- A front leg of a four-legged solar toy that shuffles on a table.
- Datum: the point where the foot touches the table.
- Body: its underside is 33 mm up. A pocket there, 7.5 × 2.48 mm and 4.9 mm deep, has its middle 6.4 mm to one side of the foot. In its inner 2.9 mm, low ribs on the long sides leave 2.35 mm between them. In its outer 2 mm, the 7.5 mm grows to 7.68 mm and widens a little more toward the mouth.
- The lower end should also enter the kit's sockets for round 2.5 mm pegs, 4 mm deep, so that children can try other builds.
- Load: a share of 20 g in use; 26 N along the leg when pushed in.
- Plugged in and pulled out many times.
- Yearly need: 200,000.

Nothing in use loads this leg as much as the hand that plugs it in, so the joint comes first. The top is a fork, 7.6 mm wide for a 7.5 mm pocket. Its two 2.1 mm prongs spring together by 0.1 mm, which spares both pieces over many rebuilds. A solid tongue would have to wear or force the pocket open. The fork is 2.4 mm thick, so the pocket's ribs hold it 0.05 mm tight and keep it from rocking.

The shank leans over the 6.4 mm offset and widens from 5.6 mm at the foot to 10 mm under the fork, where the push bends it most. The foot is a 2.5 mm peg with a rounded end, 3.5 mm long, so it stands on a table or fits a socket.

At 4.4 mm thick, a solid shank would sink, so it is hollow from one side with 1.1 mm walls. It is moulded flat in ABS.

The model, in CadQuery:

```python
"""Left front leg, lying flat: the foot's tip is the origin, and the brief's "up" is +y."""

import cadquery as cq

WALL = 1.1
DRAFT = 1.0
PEG = 2.5  # the foot's diameter
PEG_LENGTH = 3.5
LEG_HEIGHT, LEG_THICK = 33.0, 4.4
LEG_EDGE, LEG_TOP_WIDTH = 2.8, 10.0
TONGUE, TONGUE_X = (7.6, 2.4, 4.6), 6.4
FORK_GAP = (3.4, 4.2)  # width and depth


def leg_body(middle, width, inset=0.0):
    """The tapered shank, lying flat along y, its rounded side up; with an inset, the hollow behind it."""
    z = -LEG_THICK / 2
    corners = [
        cq.Vector(-LEG_EDGE, PEG_LENGTH, z),
        cq.Vector(LEG_EDGE, PEG_LENGTH, z),
        cq.Vector(middle + width / 2, LEG_HEIGHT, z),
        cq.Vector(middle - width / 2, LEG_HEIGHT, z),
    ]
    outline = cq.Wire.makePolygon(corners, close=True)
    outline = outline.fillet2D(2.1, [v for v in outline.Vertices() if v.Y < PEG_LENGTH + 1])
    if inset:
        outline = outline.offset2D(-inset, "intersection")[0]
    return (
        cq.Workplane("XY", origin=(0, 0, z))
        .add(outline)
        .toPending()
        .extrude(LEG_THICK - inset, taper=DRAFT)
        .faces(">Z")
        .edges("not >Y")
        .fillet(1.6 - inset)
    )


def leg_peg(x, y):
    """A peg along the leg, from y[0] to its round end at y[1]."""
    return (
        cq.Workplane("XZ", origin=(x, y[0], 0))
        .circle(PEG / 2)
        .extrude(y[0] - y[1])
        .faces("<Y")
        .edges()
        .fillet(0.9)
    )


fork_slot = (
    cq.Workplane("XY", origin=(TONGUE_X, LEG_HEIGHT + TONGUE[2], 0))
    .slot2D(2 * FORK_GAP[1], FORK_GAP[0], 90)
    .extrude(TONGUE[1], both=True)
)
fork = (
    cq.Workplane("XY", origin=(TONGUE_X, LEG_HEIGHT - 0.2, 0))
    .box(TONGUE[0], TONGUE[2] + 0.2, TONGUE[1], centered=(True, False, True))
    .faces(">Y")
    .edges("|Z")
    .chamfer(0.7)
    .cut(fork_slot)
)

result = (
    leg_body(TONGUE_X, LEG_TOP_WIDTH)
    .union(leg_peg(0, (PEG_LENGTH + 0.6, 0)))
    .cut(leg_body(TONGUE_X, LEG_TOP_WIDTH, WALL))
    .union(fork)
)
```
